- Stops a breaker's closing paddle unless the main shaft is fully open, so a closed breaker can't be closed again.
- Datum: its own pivot, a 9.95 mm journal with 5.4 mm between shoulder and clip.
- Paddle's heel: 5 mm thick, rear end 85.6 mm in front of the pivot, top 1.6 mm below it. The paddle's coil drives it rearward and up with about 56 N, and releases the springs after some 13° of turn. The close button drives it the same way, by hand: allow 300 N at the heel.
- Main shaft's lever: round tip of 10 mm radius. When open, its centre is 30.8 mm in front and 92.7 mm below; it must then hold the block 8° clear of the heel.
- A spring of 5 to 9 N pulls from a post 19 mm behind and 47 mm below. It hooks on a 6 mm pressed peg.
- Obstacle: a hub 48 mm across, centred 56 mm in front and 34 mm below.
- 1,200 a year, 10,000 operations each.

Heel and main shaft lie on two sides of the 48 mm hub, so the block is an angle with its pivot at the corner. One limb passes over the hub with about 3 mm to spare; the other goes down behind it.

The upper limb ends in a shoulder 4.5 mm deep, 0.5 mm behind the heel. The paddle is stopped after about 1° of turn, long before the 13° that release the springs. The shoulder lies below the pivot's height, so the heel's push turns the block down, further into engagement. A 4 mm lip rests on top of the heel and sets the depth.

The lower limb ends in a 6 mm radius that rides on the main shaft's lever. Turned 8°, it lifts the shoulder about 12 mm. The spring's peg sits 60 mm down this limb, for a good lever.

A hard push on the close button, 300 N, loads it far more than the coil. Borne on the shoulder's lower edge, that puts some 25 MPa into the limb, which is nearly 10 mm high there, so 5 mm plate is ample. C45 is laser cut, its 10 and 6 mm holes are reamed, and tumbling and zinc leave smooth edges.

The model, in CadQuery:

```python
"""Closing block. As it bars a second closing: its lip lies on the paddle's heel, with its shoulder behind. Only a main shaft that is right open lifts it, by its foot."""

import math
import cadquery as cq

MAIN = (117, 178)
ARM_R = 36
ARM_ANGLE = 160
ARM_TIP_R = 10
CAMSHAFT = (58, 249)
LATCH_R = 71
LATCH_ANGLE = 130
CUTTER_R = 7
HEEL_REACH, HEEL_TOP, HEEL_T, HEEL_PLAY = 16, -22, 5, 0.5  # on the closing paddle, from its axis
BLOCK_PIVOT = (114, 283)
BLOCK_T = 5
BLOCK_EYE_R = 10
BLOCK_FOOT_R = 6
BLOCK_LIP = 4
BLOCK_SWING = 8
BLOCK_PEG_AT = 60
BLOCK_FOOT_ANGLE = 105
BLOCK_JOURNAL_D = 10
SIDE = "YZ"


def polar(radius, angle, centre=(0, 0)):
    return (centre[0] + radius * math.cos(math.radians(angle)), centre[1] + radius * math.sin(math.radians(angle)))


def heading(start, end):
    return math.degrees(math.atan2(end[1] - start[1], end[0] - start[0]))


ARM_PIN = polar(ARM_R, ARM_ANGLE, MAIN)
LATCH = polar(LATCH_R, LATCH_ANGLE, CAMSHAFT)
BLOCK_FOOT = polar(ARM_TIP_R + BLOCK_FOOT_R + 0.02, BLOCK_FOOT_ANGLE, ARM_PIN)


def edge_at(u, v):
    """Selects the edge across the thickness that is nearest to (u, v)."""
    return cq.selectors.NearestToPointSelector((BLOCK_T / 2, u, v))


def lever(u0, r0, u1, r1):
    """The plate that wraps two eyes (u, radius) in a row along u."""
    lean = math.degrees(math.acos((r0 - r1) / (u1 - u0)))
    return (
        cq.Workplane(SIDE)
        .moveTo(*polar(r0, -lean, (u0, 0)))
        .lineTo(*polar(r1, -lean, (u1, 0)))
        .threePointArc((u1 + r1, 0), polar(r1, lean, (u1, 0)))
        .lineTo(*polar(r0, lean, (u0, 0)))
        .threePointArc((u0 - r0, 0), polar(r0, -lean, (u0, 0)))
        .close()
        .extrude(BLOCK_T)
    )


shoulder, seat = LATCH[0] + HEEL_REACH + HEEL_PLAY - BLOCK_PIVOT[0], LATCH[1] + HEEL_TOP + 0.02 - BLOCK_PIVOT[1]
low, high, tip = seat - HEEL_T + HEEL_PLAY, seat + HEEL_T, shoulder - BLOCK_LIP
strut = (
    cq.Workplane(SIDE)
    .polyline([(0, -BLOCK_EYE_R + 1), (0, BLOCK_EYE_R - 1), (tip, high), (tip, seat), (shoulder, seat), (shoulder, low)])
    .close()
    .extrude(BLOCK_T)
)
strut = strut.edges("|X").edges(edge_at(tip, high)).fillet(2)
strut = strut.edges("|X").edges(edge_at(shoulder, seat)).fillet(0.4)

leg_angle = heading(BLOCK_PIVOT, BLOCK_FOOT) + BLOCK_SWING
leg = lever(0, BLOCK_EYE_R, math.dist(BLOCK_PIVOT, BLOCK_FOOT), BLOCK_FOOT_R).rotate((0, 0, 0), (1, 0, 0), leg_angle)

block = strut.union(leg)
block = block.edges("|X").edges(edge_at(-BLOCK_EYE_R, -BLOCK_EYE_R)).fillet(CUTTER_R)
holes = (
    cq.Workplane(SIDE)
    .circle(BLOCK_JOURNAL_D / 2)
    .moveTo(*polar(BLOCK_PEG_AT, leg_angle))
    .circle(6 / 2)
    .extrude(BLOCK_T)
)

result = block.cut(holes)
```
